- Raises a drone's propeller above its motor pod and turns with it, at up to 4,150 rpm.
- Datum: top face of the motor's bell, z = 0.
- Bell: a spigot 11.96 mm across and 2.5 mm high, and four M3 threads on a 25 mm circle. The screws are M3 cap screws, heads 5.5 mm across.
- Propeller: underside at z = 53, 8 mm thick, 10 mm bore, four 3.1 mm holes on a 23 mm circle. A cap on top clamps it with M3 screws; the cap's recess is 10.2 mm wide and 2.5 mm deep.
- A grille with a 35 mm hole is lowered over the part after it is fitted.
- Loads: 95 N upward, 3.0 N m.
- It must run true; imbalance shakes the whole arm.
- Outdoors. 160 a year.

Running true matters more here than strength, so this is one turned piece of 7075-T6, anodised. A 12 mm pilot bore centres it on the bell, and a 9.96 mm spigot centres the propeller. The spigot is 10 mm high: through the propeller and 2 mm into the cap.

Flanges of 33 and 32 mm carry the two bolt circles and still pass the grille's 35 mm hole. Between them the waist is 17 mm with 1 mm fillets, which just clears the bell screws' heads. Those screws go in from the side, and the driver reaches them through 3.4 mm holes in the upper flange. That flange is 6 mm thick, for the propeller's threads.

An 11 mm bore lightens the waist. Torque gives 3,000 × 8.5 / 6,760 = 3.8 MPa there, and each bell screw carries 60 N sideways.

The part in build123d (millimetres):

```python
"""Shaft adapter."""

import math
from build123d import *

LEAD_IN = 0.5
CLEAR = {2.5: 2.9, 3: 3.4, 4: 4.5, 5: 5.5, 6: 6.6}
SEAT_Z = -54
SEAT_T = 5
MOTOR_H = 38
MOTOR_SHAFT_D = 12
SHAFT_D, SHAFT_FILLET, HUB_D, HUB_FLANGE_T, PROP_SEAT_Z = 17, 1, 32, 6, 42
FOOT_FLANGE_D, FOOT_FLANGE_T, BELL_PCD, SHAFT_BORE, SHAFT_BORE_L, PILOT_L = 33, 3.5, 25, 11, 42, 4
PROP_BORE, PROP_PCD, SPIGOT_H, PILOT_PLAY = 10, 23, 10, 0.04
MOTOR_Z = SEAT_Z + SEAT_T
ADAPTER_Z = MOTOR_Z + MOTOR_H
ADAPTER_L = PROP_SEAT_Z - ADAPTER_Z
SHAFT_BORE_POINT = SHAFT_BORE / 2 / math.tan(math.radians(140 / 2))


def circle_of(diameter, count, start=0):
    """Points evenly spaced on a circle."""
    return [(diameter / 2 * math.cos(a), diameter / 2 * math.sin(a)) for a in (math.radians(start + 360 * k / count) for k in range(count))]


BELL_SCREWS = circle_of(BELL_PCD, 4)
PROP_SCREWS = circle_of(PROP_PCD, 4, 45)

hub_z, spigot_r = ADAPTER_L - HUB_FLANGE_T, (PROP_BORE - PILOT_PLAY) / 2
with BuildPart() as adapter:
    with BuildSketch(Plane.XZ) as half:
        Polygon((0, SHAFT_BORE_L + SHAFT_BORE_POINT), (SHAFT_BORE / 2, SHAFT_BORE_L), (SHAFT_BORE / 2, PILOT_L), (MOTOR_SHAFT_D / 2, PILOT_L), (MOTOR_SHAFT_D / 2, 0),
                (FOOT_FLANGE_D / 2, 0), (FOOT_FLANGE_D / 2, FOOT_FLANGE_T), (SHAFT_D / 2, FOOT_FLANGE_T), (SHAFT_D / 2, hub_z), (HUB_D / 2, hub_z),
                (HUB_D / 2, ADAPTER_L), (spigot_r, ADAPTER_L), (spigot_r, ADAPTER_L + SPIGOT_H), (0, ADAPTER_L + SPIGOT_H), align=None)
        fillet(half.vertices().filter_by(lambda v: v.X == SHAFT_D / 2), SHAFT_FILLET)
        chamfer(half.vertices().filter_by(lambda v: v.Y == 0 or v.X > 0 and v.Y == ADAPTER_L + SPIGOT_H), LEAD_IN)
    revolve(axis=Axis.Z)
    # the bell's screws, with a way for the driver through the upper flange
    with Locations(*BELL_SCREWS):
        Hole(CLEAR[3] / 2)
    with Locations(*[(x, y, ADAPTER_L) for x, y in PROP_SCREWS]):
        Hole(3 / 2, HUB_FLANGE_T)

result = adapter.part
```
